This is the top plate of a classroom robot car, 2,000 a year; it closes the box and carries a steering-free car's servo, controller and 0.3 kg of pupils' equipment, for which it needs spare 3 mm holes. From the plate's centre (front -y, left +x), side rails 140 mm apart outside support it on 10.5 mm flanges with M3 threads at (±63.3, ±54.5), and end panels begin at y ±78.4. A servo, 20 x 40.4 mm, hangs through it centred on (0, -44.9) with four M3 screws at 10 x 49.5 mm, and passes on a 10 N knock from 64 mm above; M3 standoffs stand at (26.8, 1.7), (-24, 16.9) and (-24, 44.9), a 6 mm switch bush at (-19.5, 72) and an 8 mm socket bush at (16.5, 72), while thirteen 1.2 mm wires rise near y -8, four of which first come down there from the sensor on the servo, and a power pair rises near (34, 6).

Everything here is a hole in a flat plate, so I laser cut it from 1.52 mm 5052-H32 and anodise it. At 140 x 156 mm it leaves 0.4 mm to each end panel.

The servo window is 21 x 41.4 mm, 0.5 mm clear all round, and the servo's ears rest on the plate. A sideways knock of 10 N at 64 mm is 640 N mm. The rails, 119 mm apart inside their flanges, answer with 5.4 N each. Beside the servo screws about 17 mm of plate width is left, which sees roughly 45 MPa, well below yield. A knock from the front is harder on the plate: over the 49.5 mm between the screw rows it becomes 12.9 N up and down. The strip ahead of the servo has 8 mm left beside its screw holes but only 6.4 mm beside the short slot between them, and sees up to 145 MPa there if it carries that alone from rail to rail. Yield is about 190 MPa, so it holds.

The wires share a slot 36.5 x 5 mm at y -8.3, wide enough to lie side by side. The power pair uses one of four long slots, which also take add-ons. Besides the screw holes there are a second cross slot, two short slots at the ends of the servo window, a rounded triangle under the controller and 3 mm spare holes. The switch and socket holes are 6.2 and 8.2 mm.

The part in OpenSCAD (millimetres):

```openscad
// Deck.

$fn = 96;

SHEET = 1.52;  // all plates
BOX_W = 140;
PLATE_L = 156;
M3_CLEAR = 3.2;
M3_LOOSE = 3.4;
PLATE_SCREW_Y = 54.5;
SCREW_X = 63.3;
SIDES = [1, -1];
PLATE_SCREWS = [for (s = SIDES, t = SIDES) [s * SCREW_X, t * PLATE_SCREW_Y]];
SPARE_D = 3;
LONG_SLOTS = [[25.3, -45, 52, 4.6], [33.7, 25.5, 53, 5]];  // on both sides
CROSS_SLOTS = [[0, -8.3, 36.5, 5], [0, 51.5, 31, 4]];
TRIANGLE_TIP_Y = 7.5;
TRIANGLE_BASE_Y = 42;
TRIANGLE_HALF = 37.5;
TRIANGLE_R = 6;
SPARE_PAIRS = [[43.5, -56], [55.2, -56], [43.5, -68], [55.2, -68],
               [42, -73.4], [55.2, -11], [55, 60.3], [26.5, 59]];  // on both sides
SPARE_SINGLES = [[48.4, 6], [48.4, 53.8], [-42, 1], [-42, 6.4],
                 [-42, 54], [-48, 49.5], [-26.2, 2]];
SWITCH_AT = [-19.5, 72];
SWITCH_HOLE = 6.2;
SOCKET_AT = [16.5, 72];
SOCKET_HOLE = 8.2;
PAN_Y = -55;
SERVO_L = 40.4;
SERVO_NOSE = 10.1;
SERVO_MID = SERVO_L / 2 - SERVO_NOSE;
EAR_PITCH = [10, 49.5];
EAR_HOLE = 4.4;
SERVO_SCREWS = [for (s = SIDES, t = SIDES)
    [s * EAR_PITCH[0] / 2, PAN_Y + SERVO_MID + t * EAR_PITCH[1] / 2]];
SERVO_WINDOW = [21, 41.4];
SERVO_WINDOW_R = 0.8;
UNO_HOLES = [[15.24, 50.8], [66.04, 35.56], [66.04, 7.62]];
UNO_X = 42;  // its corner on the deck; it lies turned by 180 degrees
UNO_Y = 52.5;
CONTROLLER_SCREWS = [for (p = UNO_HOLES) [UNO_X - p[0], UNO_Y - p[1]]];

function both_sides(points) = [for (p = points, s = SIDES) [s * p[0], p[1]]];

module slot(length, width) {
    hull()
        for (s = SIDES)
            translate([s * (length - width) / 2, 0])
                circle(d = width);
}

module holes(places, d) {
    for (p = places)
        translate(p)
            circle(d = d);
}

module servo_opening() {
    offset(r = SERVO_WINDOW_R)
        square([SERVO_WINDOW[0] - 2 * SERVO_WINDOW_R,
                SERVO_WINDOW[1] - 2 * SERVO_WINDOW_R], center = true);
    for (t = SIDES)
        translate([0, t * (EAR_PITCH[1] + 1) / 2])
            rotate(90)
                slot(6, 1.6);
}

module triangle_opening() {
    offset(r = TRIANGLE_R)
        offset(delta = -TRIANGLE_R)
            polygon([[0, TRIANGLE_TIP_Y],
                     [TRIANGLE_HALF, TRIANGLE_BASE_Y],
                     [-TRIANGLE_HALF, TRIANGLE_BASE_Y]]);
}

module deck() {
    linear_extrude(height = SHEET)
        difference() {
            square([BOX_W, PLATE_L], center = true);

            for (p = LONG_SLOTS, s = SIDES)
                translate([s * p[0], p[1]])
                    rotate(90)
                        slot(p[2], p[3]);
            for (p = CROSS_SLOTS)
                translate([p[0], p[1]])
                    slot(p[2], p[3]);

            translate([0, PAN_Y + SERVO_MID])
                servo_opening();

            holes(SERVO_SCREWS, EAR_HOLE);
            holes(PLATE_SCREWS, M3_LOOSE);
            holes(CONTROLLER_SCREWS, M3_CLEAR);
            holes(both_sides(SPARE_PAIRS), SPARE_D);
            holes(SPARE_SINGLES, SPARE_D);
            holes([SWITCH_AT], SWITCH_HOLE);
            holes([SOCKET_AT], SOCKET_HOLE);

            triangle_opening();
        }
}

deck();
```
